A worn back frame ends in a stiff plate behind the waist belt. This part lies between belt and wearer.

Datum: in the plane of the plate's face, on its centre line, at the bend of the frame, 8 above the plate's upper edge; y up; mm.
- Plate: from y −8 to −152, 60 wide at the top and 116 at its widest. Its upper edge must not be felt.
- Belt: lies over the plate from about y −45 to −148 at its middle.
- Four metal screw heads on the belt, 9 across and 1.2 high, at (±38, −70) and (±38, −122), to be covered with a margin.
- A tightened belt presses with about 100 N.
- Must come off by hand for washing, and go back without tools.

500 a year.

Flat foam is enough here, as the plate already follows the back. The cushion is die-cut from 10 mm sheet with a mesh face and held by hook-and-loop, so it peels off for washing.

Its outline starts at the datum, 8 mm above the plate, to cover the hard upper edge. It swells from there to about 106 mm at y −50 and narrows again to about 96 mm at y −125. At the lower screw heads, whose outer edges lie 42.5 mm from the middle, about 5 mm of foam is left beyond them.

The area is some 13,700 mm², so 100 N makes about 7 kPa. All corners are rounded by 18 to 40 mm, so that none digs in or lifts first.

The part in build123d (millimetres):

```python
"""Lumbar cushion."""

from collections import namedtuple
from build123d import *

CUSHION_T = 10


def outline(corners):
    """A face from corners (x, y) or (x, y, radius)."""
    turn = sum(a[0] * b[1] - a[1] * b[0] for a, b in zip(corners, [*corners[1:], corners[0]]))
    with BuildSketch() as sketch:
        Polygon(*[c[:2] for c in corners[:: 1 if turn > 0 else -1]], align=None)
        for x, y, radius in (c for c in corners if len(c) > 2):
            fillet(sketch.vertices().sort_by_distance((x, y, 0))[0], radius)
    return sketch.face()


def slab(face, z0, z1, mode=Mode.ADD, taper=0):
    extrude([Pos(0, 0, z0) * f for f in (face if isinstance(face, list) else [face])], amount=abs(z1 - z0), dir=(0, 0, z1 - z0), taper=taper, mode=mode)


Blank = namedtuple("Blank", "face t folds base", defaults=((), 0))  # base: the facet that stays in place
CUSHION_OUTLINE = [(-46, -146, 20), (46, -146, 20), (54, -50, 40), (32, 0, 18), (-32, 0, 18), (-54, -50, 40)]


def blank_lumbar_cushion():
    return Blank(outline(CUSHION_OUTLINE), CUSHION_T)


with BuildPart() as cushion:
    slab(blank_lumbar_cushion().face, 0, CUSHION_T)

result = cushion.part
```
